Four posts per frame hold the top plate of a small quadcopter above its bottom plate, so we need 2,000 a year.

The plates are 28 mm apart, face to face, and each is 2.5 mm thick. An M3 × 8 button screw comes through each plate on the post's axis and must tighten fully without bottoming. Keep the post within 6 mm across.

The whole top plate presses down with 51 N in a hard landing; design one post to bear all of it. Knocks from the side are common. The frame gets wet and vibrates. Whoever assembles it holds the post in the fingers while starting the screws, and the posts are in plain view.

A screw reaches 8 − 2.5 = 5.5 mm into the post, so each end has an M3 thread 7 mm deep in a hole drilled 8.5 mm deep. The screw can't bottom, and about 10 mm in the middle stays solid.

The post is 5 mm across, which leaves 1 mm of wall outside the thread. Even there 51 N makes only 51 / 12.6 = 4 MPa, so the load doesn't set the size. Aluminium 6061-T6 is light, turns well and takes anodising, which protects it from the wet and gives the blue colour.

It is turned from bar and knurled from end to end for a grip in the fingers. A 0.3 mm lead-in helps the screw to start, and the outer edges have 0.2 mm chamfers.

The model, in build123d:

```python
"""Long standoff."""

import math
from build123d import *

PLATE_T = 2.5
ARM_T = 5.5
M3 = 3
LEAD_IN = 0.3  # chamfer where a screw enters the post
STANDOFF_D = 5  # over the diamond knurl, which is pressed on the lathe and drawn plain
STANDOFF_CHAMFER = 0.2
SHORT_L = 20  # from the top plate down to a middle plate, which lies on the frame's arms, and they on the bottom plate
LONG_L = SHORT_L + PLATE_T + ARM_T
TAP_DRILL_D, DRILL_POINT = 2.5, 140
THREAD_DEPTH, DRILL_DEPTH = 7, 8.5
length = LONG_L

point = TAP_DRILL_D / 2 / math.tan(math.radians(DRILL_POINT / 2))
end = [(0, DRILL_DEPTH + point), (TAP_DRILL_D / 2, DRILL_DEPTH), (TAP_DRILL_D / 2, THREAD_DEPTH), (M3 / 2, THREAD_DEPTH), (M3 / 2, LEAD_IN),
       (M3 / 2 + LEAD_IN, 0), (STANDOFF_D / 2 - STANDOFF_CHAMFER, 0), (STANDOFF_D / 2, STANDOFF_CHAMFER)]
with BuildPart() as post:
    with BuildSketch(Plane.XZ):
        Polygon(*end, *[(r, length - z) for r, z in reversed(end)], align=None)
    revolve(axis=Axis.Z)

result = post.part
```
